At the nose of the drone a 4 mm aluminium rod carries the satellite receiver, 26 g, 74 mm above the hub's top plate. The receiver contains the compass, so the rod must neither tilt nor turn. Please design what holds the rod's lower end.

The plate is 2 mm thick. Two M3 x 6 screws come up through it, 8 mm either side of the rod's axis. The plate's edge is 14 mm ahead of that axis, and a corner of the cover stands 13 mm behind it. The fitting under the receiver begins 63 mm above the plate.

The rod has a flat milled on one side, 1.4 mm from its axis and 4 mm long, centred 4 mm from its end. The flat faces along the line of the two screws. The rod must come out with a hex key. The rotors shake everything at about 100 Hz.

A thin rod with a weight on top sways, so the foot shortens its free length. A 10 mm boss rises 42 mm from the plate and leaves 21 mm of bare rod below the upper fitting. The receiver and its fitting weigh about 31 g, centred some 14 mm above the bare rod, and 1 N there moves them by (35³ - 14³) / (3 x 71,000 x 12.6) = 0.015 mm. So they sway at about 230 Hz at best. With a 22 mm boss, 41 mm would be bare and the same sum gives 115 Hz, which any give in the plate brings down towards the rotors' 100 Hz. The sum takes the boss and the plate as rigid, and a 2 mm plate can give more than this rod, so tap the mounted receiver: if it rings below 150 Hz, the plate needs a stiffener under the foot before flight.

The rod's designer is asked for a length of 37 mm: 21 mm bare and 8 mm in the socket at each end. That is 20 mm less than a 22 mm boss would need. The receiver's lead would foul the boss's rim if it were tied to the rod 45 mm above the plate, so its designer is asked to tie it round the boss, 30 mm above the plate and clear of the grub screw.

The rod stands 8 mm deep in a 4.1 mm socket. An M3 cross thread, 4 mm below the rim, meets the middle of the flat. A grub screw bearing there holds the rod down and fixes the compass's heading. The boss wall gives it about 3 mm of thread. The grub screw and the two flange screws go in with medium thread locker, so that the rotors don't shake them loose; a hex key still undoes them.

The flange is 22 mm across, which fits between the plate's edge and the cover. It is 4 mm thick, as deep as the two screws reach, and tapped M3 for them, so no nuts are needed on top.

The foot is turned from 6061-T6, which keeps the socket square to the flange. The threads are then made in a jig and the piece is anodised.

The part in FreeCAD (millimetres):

```python
"""Mast foot."""

import FreeCAD as App
import Part
from FreeCAD import Vector

M3 = 3
LEAD_IN = 0.3
MAST_BOSS, MAST_SOCKET, MAST_FOOT_D, MAST_FOOT_H, FOOT_FLANGE = 10, 8, 22, 42, 4  # so high a foot leaves only 21 mm of the mast bare
MAST_BORE, MAST_SCREW_PITCH = 4.1, 16


def half_section(points):
    """A turned piece's outline as (radius, height)."""
    outline = [Vector(r, 0, z) for r, z in points]
    return Part.Face(Part.makePolygon(outline + outline[:1]))


d = MAST_FOOT_D
flange = FOOT_FLANGE
high = MAST_FOOT_H
hole = M3

boss, bore = MAST_BOSS / 2, MAST_BORE / 2
fitting = half_section([(0, 0), (d / 2, 0), (d / 2, flange), (boss, flange), (boss, high - 0.5), (boss - 0.5, high), (bore + LEAD_IN, high),
                        (bore, high - LEAD_IN), (bore, high - MAST_SOCKET), (0, high - MAST_SOCKET)]).revolve(Vector(0, 0, 0), Vector(0, 0, 1), 360)
fitting = fitting.cut(Part.makeCylinder(M3 / 2, d, Vector(0, 0, high - MAST_SOCKET / 2), Vector(1, 0, 0)))
for x in (-MAST_SCREW_PITCH / 2, MAST_SCREW_PITCH / 2):
    fitting = fitting.cut(Part.makeCylinder(hole / 2, flange + 2, Vector(x, 0, -1)))

result = fitting
Part.show(result)
```
